The heart of a 12 V DC door magnet: a coil of 160 ampere-turns magnetises it, and it holds a flat steel armature.

Datum: centre of the case's open front; x along, y inward, z across.
- Case: channel 31.1 mm wide, 19 mm deep; the core is glued to its back.
- Four countersunk M2.5×5 screws through the 1.5 mm side walls, at x ±30.5, y 10.25.
- Wound bobbin round a middle leg: each side is 5 mm wide and fills y 1.2 to 14.2. Allow 0.2 mm inside and 0.3 mm outside.
- Armature: 140 × 34 mm, centred at x −3, with face bores of 16.5 mm at its centre and 8.5 mm at x −39. It must touch nothing but the core; surrounding resin reaches y −1.2.
- Resin is moulded round the core and must stay out of the threads.
- Length: 110 mm at most, for wiring beyond it.
- Hold at least 1,335 N; survive 1,765 N.
- −10 to +55 °C, indoors; 50,000 a year.

A coil round a middle leg calls for an E section. The steady current needs no laminations, so the core is one C10C steel bar: sawn, grooved with a side cutter, tapped, annealed, ground across the poles and zinc plated.

The poles are 8, 4 and 4 mm wide and 105 mm long. Less the armature's bores they give 1,500 mm², which at 1.6 T pulls about 1,530 N. Behind the tips the legs widen to 9 and 5.5 mm, and the yoke is 4.8 mm, so that the tips saturate first. The 5.5 mm slots give the bobbin its play.

The faces stand at y −1.5, 0.3 mm beyond the resin. The body is 31 mm wide, so its sides lie against the case walls where the screws enter. The screw holes are blind, 4.9 mm deep in the 5.5 mm legs, which keeps resin out. They must be drilled flat-bottomed: an ordinary 118° point adds 0.62 mm and would just break into the slot.

The part in FreeCAD (millimetres):

```python
"""Core."""

import FreeCAD as App
import Part
from FreeCAD import Vector

DEPTH = 20.5
WALL = 1.5
EDGE_R = 0.5
FILL_H = 31
INNER_D = DEPTH - WALL
SCREW_D = 2.5
SCREW_PITCH = 0.45
THREAD_MOUTH = 3                                    # chamfered, to clear the cone of the head
CORE_SCREW_X = 30.5
MID_Y = DEPTH / 2
CORE_SCREW_XS = (-CORE_SCREW_X, CORE_SCREW_X)
CORE_TAP_DEPTH, CORE_DRILL_DEPTH = 4.2, 4.9         # blind, so that no resin gets in
POLE_L, MIDDLE_POLE, OUTER_POLE, POLE_GAP, POLE_PROUD = 105, 8, 4, 6, 1.5
MIDDLE_LEG, YOKE, SHOULDER_Y = 9, 4.8, 1.2          # the legs widen under the potting
OUTER_LEG_Z = MIDDLE_POLE / 2 + POLE_GAP            # the inner face of an outer leg
WINDOW, WINDOW_FLOOR = OUTER_LEG_Z - MIDDLE_LEG / 2, INNER_D - YOKE


def long_box(y, z, depth, height):
    return Part.makeBox(POLE_L, depth, height, Vector(-POLE_L / 2, y, z))


def core_bar():
    bar = long_box(SHOULDER_Y, -FILL_H / 2, INNER_D - SHOULDER_Y, FILL_H)
    back_edges = [
        e for e in bar.Edges
        if e.BoundBox.XLength > POLE_L / 2 and e.CenterOfMass.y > INNER_D - 0.001
    ]
    bar = bar.makeFillet(EDGE_R, back_edges)
    windows = [
        long_box(0, z, WINDOW_FLOOR, WINDOW)
        for z in (-OUTER_LEG_Z, OUTER_LEG_Z - WINDOW)
    ]
    pole_depth = POLE_PROUD + SHOULDER_Y
    middle_pole = long_box(-POLE_PROUD, -MIDDLE_POLE / 2, pole_depth, MIDDLE_POLE)
    outer_poles = [
        long_box(-POLE_PROUD, z, pole_depth, OUTER_POLE)
        for z in (-OUTER_LEG_Z - OUTER_POLE, OUTER_LEG_Z)
    ]
    for window in windows:
        bar = bar.cut(window)
    return bar.multiFuse([middle_pole] + outer_poles).removeSplitter()


core = core_bar()

# Two in each side
for side in (1, -1):
    inward = Vector(0, 0, -side)
    for x in CORE_SCREW_XS:
        mouth = Vector(x, MID_Y, side * FILL_H / 2)
        core = core.cut(
            Part.makeCylinder((SCREW_D - SCREW_PITCH) / 2, CORE_DRILL_DEPTH, mouth, inward)
        )
        core = core.cut(Part.makeCylinder(SCREW_D / 2, CORE_TAP_DEPTH, mouth, inward))
        core = core.cut(Part.makeCone(THREAD_MOUTH / 2, 0, THREAD_MOUTH / 2, mouth, inward))

result = core
Part.show(result)
```
